- This part holds a circuit breaker's sprung cradle and lets it go on a fault. Distances are from its pivot axis.
- **Case:** 2.5 mm round seats end 7.4 mm either side of the middle; the walls there are 10.4 mm apart. The front wall is 9 mm ahead. Ribs 18 to 21 mm behind stop the upper face 0.6 mm above the axis.
- **Cradle:** its greased tip, 1.5 mm thick and 2.5 mm long, pushes backward with 6.8 N at 25.5 mm, reaching 0.8 mm below the upper face. At reset it swings 1.8 mm forward; its sloping front then stands 20.9 mm behind the axis at the upper face.
- **Spring:** 1.5 N downward, 7.5 mm ahead.
- **Release, by turning down up to 4°:** a heated hook presses from above, 38 to 41.5 mm behind; a magnet yoke, 10 mm wide, pulls from below, 12 to 35.6 mm behind; a cam presses 9.8 mm behind.
- The latching edge sets the trip point, so it must not wear.
- 450,000 a year.

The yoke needs soft magnetic steel and the latch needs a hard edge. Case-hardened mild steel gives both. A flat 1.2 mm blank does every job, so the die only cuts and no bend can upset the latch height. It is phosphated.

- **Latch:** the cradle's tip drops into a window and bears on its rear edge, 25.5 mm from the pivot. The push passes only about 0.3 mm above the axis, so it adds 6.8 × 0.3 = 2 N mm, against 1.5 × 7.5 = 11 N mm from the spring.
- **Window:** 5.4 mm long, so the tip can swing 1.8 mm forward at reset. Its sloping front then stands 25.5 − 20.9 = 4.6 mm ahead of the rear edge, with 0.8 mm to spare. At 3.4 mm wide it clears the tip by 0.95 mm a side.
- **Pole area:** 10 mm wide, to cover both legs of the yoke. The window leaves 3.3 mm of steel on each side.
- **Trunnions:** 2 mm wide and 14.4 mm across their ends. Their 2.3 mm diagonal rocks in the 2.5 mm seats.
- **Rear end:** it runs to 40.3 mm, under the hook.

The part in CadQuery (millimetres):

```python
"""Armature. X runs backward, Y up and Z across from the middle; the pivot axis is at X = 8, Y = 34."""

import cadquery as cq

FRONT_WALL = -1  # its inner face
LATCH_X = 33.5
ARMATURE_AT, ARMATURE_T = (8, 34), 1.2
ARMATURE_FACE = ARMATURE_AT[1] + ARMATURE_T / 2
ARMATURE_FROM, ARMATURE_TO, ARMATURE_SIDE, SHANK_SIDE, TAIL_SIDE = FRONT_WALL + 0.3, 48.3, 5, 3, 1.8
TRUNNION_W = 2
TRUNNION_END = 7.2
WINDOW_L = 5.4
WINDOW_W = 3.4
WINDOW_R = 0.3
YOKE_FROM = 20
YOKE_TO = 43.6


def symmetric(edge):
    """One edge along X, and its mirror image on the way back."""
    return edge + [(x, -y) for x, y in reversed(edge)]


x, trunnion = ARMATURE_AT[0], TRUNNION_W / 2
plane = cq.Workplane("XZ", origin=(0, ARMATURE_FACE, 0))

plate = (
    plane.polyline(symmetric([
        (ARMATURE_FROM, TAIL_SIDE), (x - 5, TAIL_SIDE), (x - 2.5, ARMATURE_SIDE),
        (x + 3, ARMATURE_SIDE), (x + 5, SHANK_SIDE),
        (YOKE_FROM - 2, SHANK_SIDE), (YOKE_FROM, ARMATURE_SIDE), (YOKE_TO, ARMATURE_SIDE),
        (YOKE_TO + 2, TAIL_SIDE), (ARMATURE_TO, TAIL_SIDE)]))
    .close()
    .extrude(ARMATURE_T)
    .edges("|Y").fillet(0.6)
)

trunnions = (
    plane.center(x, 0)
    .rect(TRUNNION_W, 2 * TRUNNION_END)
    .extrude(ARMATURE_T)
    .edges("|Y").fillet(0.6)
)

window = (
    plane.center(LATCH_X - WINDOW_L / 2, 0)
    .rect(WINDOW_L, WINDOW_W)
    .extrude(ARMATURE_T)
    .edges("|Y").fillet(WINDOW_R)
)

# the inner corners where the trunnions leave the plate
trunnion_roots = cq.selectors.BoxSelector(
    (x - trunnion - 0.1, ARMATURE_FACE - ARMATURE_T, -ARMATURE_SIDE - 0.1),
    (x + trunnion + 0.1, ARMATURE_FACE, ARMATURE_SIDE + 0.1),
)

armature = (
    plate.union(trunnions)
    .edges("|Y").edges(trunnion_roots).fillet(0.2)
    .cut(window)
)

result = armature
```
